A flat lid shuts a vacuum chamber by its weight alone, and only then does the air press it down, with about 5.4 kN at full vacuum. The ring between them sits in the lid in a dovetail groove on a radius of 126, 4 deep, 6 wide at its bottom and 4.9 at its mouth, and seals on a steel rim that is flat from radius 124 to 137 and lies 1.5 below the lid's face. It meets water and ethanol vapour at up to 60 °C, is pulled out by hand for washing, and is needed 2,000 times a year.

The lid's weight cannot squeeze a solid ring enough to start a vacuum, so I split the work between a soft lip and a firm land. The lip is 0.6 mm thick at its edge, points outward, and hangs 1 mm below the rim's level when free. The lid's weight bends it flat, and as the pressure falls the outside air presses it harder on the rim.

The land beside it is 4 mm wide and carries the lid once the air bears down: 5,440 N on about 3,170 mm² is 1.7 MPa. That stops the lip from being crushed.

The foot fills the dovetail, 6 mm wide behind a neck of 4.9. It stays in as the lid opens, and yields to a pull by hand. FKM stands the warm vapour. The ring is pressed in a mould that parts under the foot, and the rubber gives at its undercuts.

The part in FreeCAD (millimetres):

```python
"""Lid seal. A foot in the lid's groove, a land that carries the lid, and a lip that the outside air presses on the chamber's rim."""

from math import radians, tan
import FreeCAD as App
import Part
from FreeCAD import Vector

rim_z = 204.5
lid_z = 206
seal_r, seal_w, seal_depth, seal_flank = 126, 6, 4, 82  # dovetail groove
seal_neck = seal_w - 2 * seal_depth / tan(radians(seal_flank))

land, neck = rim_z - lid_z, seal_neck / 2
section = [(-seal_w / 2, seal_depth), (-neck, 0), (-2, land), (2, land), (5.6, land - 1), (5.7, land - 0.4), (neck, land + 0.7), (neck, 0), (seal_w / 2, seal_depth)]
points = [Vector(seal_r + x, 0, z) for x, z in section]
profile = Part.Face(Part.makePolygon(points + points[:1]))

result = profile.revolve(Vector(0, 0, 0), Vector(0, 0, 1), 360)
Part.show(result)
```
